- Job: one leg of a 400 g toy robot. It joins body, ski and drive, and is the bearing for four shafts.
- Datum: wheel axle; y rearward, z up, in mm.
- Shafts, 4.15 across corners: (0, 0), (0, 32), (0, 64), (−16, 152). On the first and third, bushes and hubs run on both sides, 8.4 apart.
- Round pegs, 4.43 over their lands and 3.4 long, enter the inner face at (−16, 16), (0, 16), (−16, 48), (0, 48). Oval ones, 4.43 high, enter at (−16, −8), (0, −8).
- Chest: its face is at y = −22, with 4.4 holes every 8 from z = 80 to 160.
- Rear pieces: their faces are at y = 6, with 4.4 holes every 8 from z = −8 to 72 and from 104 to 136. In the lower row every second hole, from z = 0, is taken.
- Other kit pieces must fit too: 8 grid, 6 from outer hole to edge.
- Load: 12 N on the two lowest shafts, 4.2 outside the leg.
- Joined by hand. 200,000 a year.

All the shafts and pegs fall on one 8 mm grid, so the leg is a plain block of 3 × 21 holes, 28 × 172 × 8 mm without its pegs. It is injection moulded in ABS, which is stiff and lets pegs grip by a light press.

A solid 8 mm block would sink and cool slowly. A 2 mm web in the middle plane, a rim of about 1.1 mm, a ring round each hole and ribs from ring to ring replace it, open to both faces.

The holes are straight for the outer 2.8 mm, where the pegs grip, and drafted beyond. A shaft has 0.2 to 0.25 mm of play in them.

The pegs stand at alternate holes of opposite edges, so they miss those of the next block. They are oval: 4.43 mm across the thickness to grip, 4.0 mm along the row to allow for unequal shrinkage. Pockets from both faces core them to a 1.6 mm web.

CAD program (FreeCAD, mm):

```python
"""Leg block. The origin is its middle, which lies at y = -8, z = 72 from the wheel axle; here x points rearward, y down and z along the shafts."""

import FreeCAD as App
import Part
from FreeCAD import Vector
from math import radians, tan

PITCH = 8
HOLE = 4.4
PEG = 4.36
PEG_OVER_LANDS = 4.43
PEG_RELIEVED = 4  # along the row
PEG_LENGTH = 3.4  # one length on every piece; it seats in every hole and socket
PEG_POCKET = (2.1, 1.8)
PEG_WEB = 1.6
LEAD_IN = 0.3
SEAT = 2.8  # the straight part of a hole
DRAFT = 1
FINE_DRAFT = 0.6
RING_DRAFT = 1.5
BLOCK = 8  # thickness of a block
MARGIN = 6  # from an outer hole to the block's edge
RIM = 1.1
WEB = 2
RING = 7.1
RIB = 2
RIB_HEIGHT = 2.3
X = Vector(1, 0, 0)
Z = Vector(0, 0, 1)


def row(count):
    return [(k - (count - 1) / 2) * PITCH for k in range(count)]


def drafted(x, y, root, tip, angle=FINE_DRAFT):
    """A rectangular wall or pocket from z = root, where it reaches to +-x and +-y, to z = tip, narrowing toward the tip."""
    inset = abs(tip - root) * tan(radians(angle))
    (z1, d1), (z2, d2) = sorted([(root, 0), (tip, inset)])
    # a wedge narrows along y, so it is stood up
    wedge = Part.makeWedge(
        d1 - x, z1, d1 - y, d2 - y, d2 - x,
        x - d1, z2, y - d1, y - d2, x - d2,
    )
    return wedge.rotated(Vector(0, 0, 0), X, 90)


def post(diameter, root, tip, place, angle=DRAFT):
    """A drafted round post from z = root up to z = tip, where it has that diameter."""
    height = tip - root
    r = diameter / 2
    return Part.makeCone(r + height * tan(radians(angle)), r, height, Vector(place[0], place[1], root))


def bore(diameter, mouth, end, place, seat=SEAT):
    """The core of a hole from z = mouth down to z = end: a lead-in and a straight seat, with draft beyond the seat."""
    r, depth = diameter / 2, mouth - end
    x, y = place
    lead_in = Part.makeCone(r + LEAD_IN, r, LEAD_IN, Vector(x, y, mouth), -Z)
    straight = Part.makeCylinder(r, seat - LEAD_IN, Vector(x, y, mouth - LEAD_IN), -Z)
    beyond = Part.makeCone(r, r - (depth - seat) * tan(radians(DRAFT)), depth - seat, Vector(x, y, mouth - seat), -Z)
    return lead_in.multiFuse([straight, beyond])


def relieved_peg():
    """A peg along x from the origin that grips toward +z and -z and has room along y. It is cored from both faces."""
    start = -0.5
    ellipse = Part.Ellipse(
        Vector(start, 0, PEG_OVER_LANDS / 2),
        Vector(start, -PEG_RELIEVED / 2, 0),
        Vector(start, 0, 0),
    )
    peg = Part.Face(Part.Wire(ellipse.toShape())).extrude(Vector(PEG_LENGTH - start, 0, 0))
    tip = [e for e in peg.Edges if e.BoundBox.Center.x > PEG_LENGTH - 0.01]
    peg = peg.makeChamfer(LEAD_IN, tip)
    length, width = PEG_POCKET
    pockets = [
        Part.makeBox(length, width, PEG, Vector(0.3, -width / 2, z))
        for z in (PEG_WEB / 2, -PEG_WEB / 2 - PEG)
    ]
    return peg.cut(pockets)


def waffle_block(a, b, holes, ribs, pegs):
    """A block: rim, web in the middle, a ring round each hole, ribs from ring to ring, and pegs (place, angle) on the edges."""
    edge_peg = relieved_peg()
    half = drafted(a, b, 0, BLOCK / 2, DRAFT)
    half = half.cut(drafted(a - RIM, b - RIM, BLOCK / 2, WEB / 2))
    rings = [post(RING, WEB / 2, BLOCK / 2, h, RING_DRAFT) for h in holes]
    half = half.multiFuse(rings + ribs).removeSplitter()
    half = half.cut([bore(HOLE, BLOCK / 2, 0, h) for h in holes])
    block = half.fuse(half.mirror(Vector(0, 0, 0), Z)).removeSplitter()
    placed = [
        edge_peg.transformed(App.Placement(Vector(x, y, 0), App.Rotation(Z, angle)).toMatrix())
        for (x, y), angle in pegs
    ]
    return block.multiFuse(placed).removeSplitter()


columns = 3
rows = 21

xs, ys = row(columns), row(rows)
a, b = xs[-1] + MARGIN, ys[-1] + MARGIN
ribs = [Part.makeBox(RIB, 2 * b - RIM, RIB_HEIGHT, Vector(x - RIB / 2, RIM / 2 - b, WEB / 2)) for x in xs]
ribs += [Part.makeBox(2 * a - RIM, RIB, RIB_HEIGHT, Vector(RIM / 2 - a, y - RIB / 2, WEB / 2)) for y in ys]
pegs = [((a, y), 0) for y in ys[::2]] + [((-a, y), 180) for y in ys[1::2]]
pegs += [((x, b), 90) for x in xs[::2]] + [((x, -b), 270) for x in xs[1::2]]

result = waffle_block(a, b, [(x, y) for x in xs for y in ys], ribs, pegs)
Part.show(result)
```
